- A sheet-steel beam with a 2 mm top wall needs firm, level seats for four things, all 8 mm above that wall.
- Datum: middle of the top wall; x along, y rearward.
- Magnet track, front edge at y −29: 16 M5 screws at y −22, 60 mm pitch, 6 mm deep.
- Scale bar, y −60 to −35: six M4 at y −41, 140 mm pitch.
- Two limit flags: M4 at y −53, x ±392.5 and ±432.5, reaching 10 mm down. The wall has clearance holes there.
- An anchor, y −61 to −31, at the left end: M4 at x −462, y −37 and −55. It takes 615 N along x.
- End plates stand at x ±468; the next seat begins at y −72.
- The beam is heated to 600 °C, then its seats are machined together.
- 150 a year.

Track and scale bar lie only 6 mm apart. Separate seats would leave no room for welds between them, so one strip carries all four neighbours. A single facing cut then puts track and scale at the same height.

It is mild steel flat bar, sawn to 936 mm and welded to the wall. Facing and tapping wait until the beam has been heated, since the heat would move finished seats.

The strip is 50 mm wide, from y −62 to y −12. That supports the whole width of scale bar and anchor, and leaves 10 mm to the next seat.

At 8 mm thick it holds the M5 screws over their full 6 mm. All threads go through, so the flags' longer screws can pass into the wall's clearance holes. The anchor's two M4 screws clamp with about 6 kN each. Friction then holds 2 × 6 × 0.15 = 1.8 kN, against 615 N.

The part in CadQuery (millimetres):

```python
"""Wide strip. Its origin is the middle of its underside, which lies at y -37 on the beam's top wall."""

import cadquery as cq

Y_BEAM_AT = 602  # from the middle of this beam to either of the two side beams that carry it
HOLE_PITCH = 60  # of rails and magnet segments
X_RAIL_HOLES = 16
MAGNET_ROWS = 76
TAPE_OFF, BAR_SCREW_OFF = -5.5, 6.5  # from the middle of the bar
X_BAR_L = 750
X_BAR_SCREWS = (6, 140)
FLAG_L = 65
FLAG_GAP = 5
FLAG_HOLES = 40
SLIDE_INNER = -111
X_BEAM_L = 966
ANCHOR_OFF = -46
ANCHOR_SCREWS = (29, 18)
SLIDE_EDGE = Y_BEAM_AT + SLIDE_INNER
END_T = 15
STRIP_T = 8
X_MAGNET_OFF, X_BAR_OFF = 16, -47.5
WIDE_STRIP_W = 50
WIDE_STRIP_OFF = -37
BOX_L = X_BEAM_L - 2 * END_T


def row(count, pitch, middle=0):
    return [middle + pitch * (k - (count - 1) / 2) for k in range(count)]


def pair(span, middle=0):
    return row(2, span, middle)


def flag_stations(bar_length):
    return pair(bar_length + 2 * FLAG_GAP + FLAG_L)


def flag_screws(bar_length):
    return [at for flag in flag_stations(bar_length) for at in pair(FLAG_HOLES, flag)]


# Threads under this strip, in the beam's x and y
magnet_threads = [(x, X_MAGNET_OFF - MAGNET_ROWS / 2) for x in row(X_RAIL_HOLES, HOLE_PITCH)]
bar_threads = [(x, X_BAR_OFF + BAR_SCREW_OFF) for x in row(*X_BAR_SCREWS)]
flag_threads = [(x, X_BAR_OFF + TAPE_OFF) for x in flag_screws(X_BAR_L)]
anchor_threads = [(ANCHOR_SCREWS[0] - SLIDE_EDGE, y) for y in pair(ANCHOR_SCREWS[1], ANCHOR_OFF)]

beam_middle = (0, -WIDE_STRIP_OFF, STRIP_T)

result = (
    cq.Workplane("XY")
    .box(BOX_L, WIDE_STRIP_W, STRIP_T, centered=(True, True, False))
    .faces(">Z")
    .workplane(origin=beam_middle)
    .pushPoints(magnet_threads)
    .hole(5)
    .faces(">Z")
    .workplane(origin=beam_middle)
    .pushPoints(bar_threads + flag_threads + anchor_threads)
    .hole(4)
)
```
